In an air-operated valve for dilute HF and HCl at up to 60 °C, this part shuts the seat and keeps the liquid from the drive.
- Datum: a flat sealing land in the valve body, 21 to 24.5 mm in diameter. Round it lies an O-ring 25 x 1.5 mm, in a pocket of 28.5 mm bore.
- The seat faces up, 11.5 mm below the datum. Its bore is 8 mm, its land 11 mm across.
- A clamping nose, 22 to 28 mm in diameter, presses down over the land with about 1,250 N.
- The drive's stem ends in an M5 stud, whose tip is 8 mm below the datum when shut. A rigid backing 16.6 mm across bears on the moving part 3 mm below the datum, with a flat face 9.1 mm across; from there its underside curves up and outward in a 3.45 mm radius.
- Lift 2.5 mm; closing spring 153 N; liquid up to 0.45 MPa.
- No metal may touch the liquid.
- 600 a year.

Shutting the seat and sealing off the drive are best done by one piece, as any joint between them could leak. PTFE withstands the acids and bends without cracking. At 600 a year it is turned from solid bar.

The plug is 10 mm across and laps the 8 mm bore by 1 mm all round. The spring presses it on with 153 / 28.3 = 5.4 MPa. Liquid at 0.45 MPa round the plug lifts with about 110 N, which leaves 43 / 28.3 = 1.5 MPa, still three times the liquid's own pressure. Its M5 thread is blind and leaves 1.5 mm of PTFE below, so the stud stays dry.

The web is 0.4 mm thick. It rises from the plug in a 3 mm radius, then runs flat to the rim. Along that course it is 7.7 mm long, while its ends are never more than 6.7 mm apart, so the lift bends it and does not stretch it. Its pull at 0.45 MPa is estimated at 2 to 3 MPa with the valve shut, still to be tested. Bending comes on top: the flat 3 mm between backing and rim, held at both ends, reaches 0.45 x 3² / (2 x 0.4²) = 12.7 MPa at its edges. That is over PTFE's yield of about 10 MPa, so the web will take a set there, and its life in flexing must be tested at 0.45 MPa and 60 °C before it is used with acid.

The rim, 28.3 mm across and 2.5 mm thick, covers land and O-ring. The O-ring goes on sealing as the PTFE creeps.

The model, in build123d:

```python
"""Diaphragm. Plug, web and clamped rim in one. The web rises from the plug and curves outward, so that it rolls as the plug lifts.
The datum, the body's sealing land, lies at z = -10."""

from build123d import *

Z = Vector(0, 0, 1)
RIM_Z, RIM_T, RIM_D, WEB_D, WEB_T, WEB_R = -10, 2.5, 28.3, 22, 0.4, 3
SEAT_Z = -21.5
PLUG_D = 10
PLUG_HOLE = 7


def boss(d, at, way, length, mode=Mode.ADD):
    with Locations(Plane(at, z_dir=way)):
        Cylinder(d / 2, length, align=(Align.CENTER, Align.CENTER, Align.MIN), mode=mode)


def bore(d, at, way, depth):
    boss(d, at, way, depth, Mode.SUBTRACT)


CUP_Z, CLAMP_Z = RIM_Z - WEB_R, RIM_Z + RIM_T

rim, web, plug = RIM_D / 2, WEB_D / 2, PLUG_D / 2
with BuildPart() as piece:
    with BuildSketch(Plane.XZ):
        with BuildLine():
            Polyline((plug - WEB_T, CUP_Z), (0, CUP_Z), (0, SEAT_Z), (plug, SEAT_Z), (plug, CUP_Z))
            RadiusArc((plug, CUP_Z), (plug + WEB_R, RIM_Z), WEB_R)
            Polyline((plug + WEB_R, RIM_Z), (rim, RIM_Z), (rim, CLAMP_Z), (web, CLAMP_Z), (web, RIM_Z + WEB_T), (plug + WEB_R, RIM_Z + WEB_T))
            RadiusArc((plug - WEB_T, CUP_Z), (plug + WEB_R, RIM_Z + WEB_T), WEB_R + WEB_T)
        make_face()
    revolve(axis=Axis.Z)
    bore(5, (0, 0, CUP_Z), -Z, PLUG_HOLE)

result = piece.part
```
